Two wheel-carrying arms, one on each side of a warehouse carrier, swing on a common cross shaft. The carrier has two such axes and is built 300 times a year, so 600 shafts are needed.

Measured from the shaft's middle:

- A frame tube holds a plain bush at each end, bore 20, bearing length centred at 146. The bushes' flange faces are at ±154.3.
- Outside them sits an arm on each side, 59 long over its own two bush flanges, also bore 20. The flanges are 30 across.
- Each arm loads the shaft with 1,000 N at 184, and a wheel that sits farther out bends it with another 20 N m. Allow twice both over door sills.
- The arms swing less than 5° each way, and the bushes run dry.
- Something must keep the arms on. Side play should stay under 1 mm in all, without adjustment.
- The shaft goes in from one side, after the frame is painted.

Bending is greatest at the frame's bushes: 2,000 N x (184 - 146) mm + 40 N m = 116 N m. On a 20 mm shaft, with a section modulus of 781 mm³, that gives 149 MPa, which C45 carries.

One diameter runs from end to end, so the shaft slides through all six bushes from one side and can be ground centreless. It is ground to 19.96, within f7, because dry bushes want a smooth journal. Blackening adds almost nothing to that size.

The length sets the side play. Tube and arms take up 308.6 + 2 x 59 = 426.6 mm and the shaft is 427.4, so 0.8 mm is left in all. Washers screwed tight on its ends hold the arms, with nothing to adjust. For their screws each end has an M8 thread, 16 deep in a 22 mm hole. A 1 mm chamfer leads the shaft into the bushes.

The part in CadQuery (millimetres):

```python
"""Pivot shaft."""

import cadquery as cq

CASTOR_X = 184
JOURNAL_D = 19.96
END_PLAY = 0.2
BOSS_L = 56
BUSH_WALL = 1.5
SHAFT_HALF = CASTOR_X + BOSS_L / 2 + BUSH_WALL + END_PLAY
SHAFT_TAP = 16
SHAFT_DRILL = 22
SHAFT_CHAMFER = 1
SIDES = ("<Z", ">Z")  # the shaft's two ends, along Z

shaft = (
    cq.Workplane("XY")
    .circle(JOURNAL_D / 2)
    .extrude(SHAFT_HALF, both=True)
    .edges("%CIRCLE")
    .chamfer(SHAFT_CHAMFER)
)
for s in SIDES:
    shaft = (
        shaft.faces(s)
        .workplane(origin=(0, 0, 0))
        .cboreHole(6.8, 8, SHAFT_TAP, SHAFT_DRILL)  # M8
    )

result = shaft
```
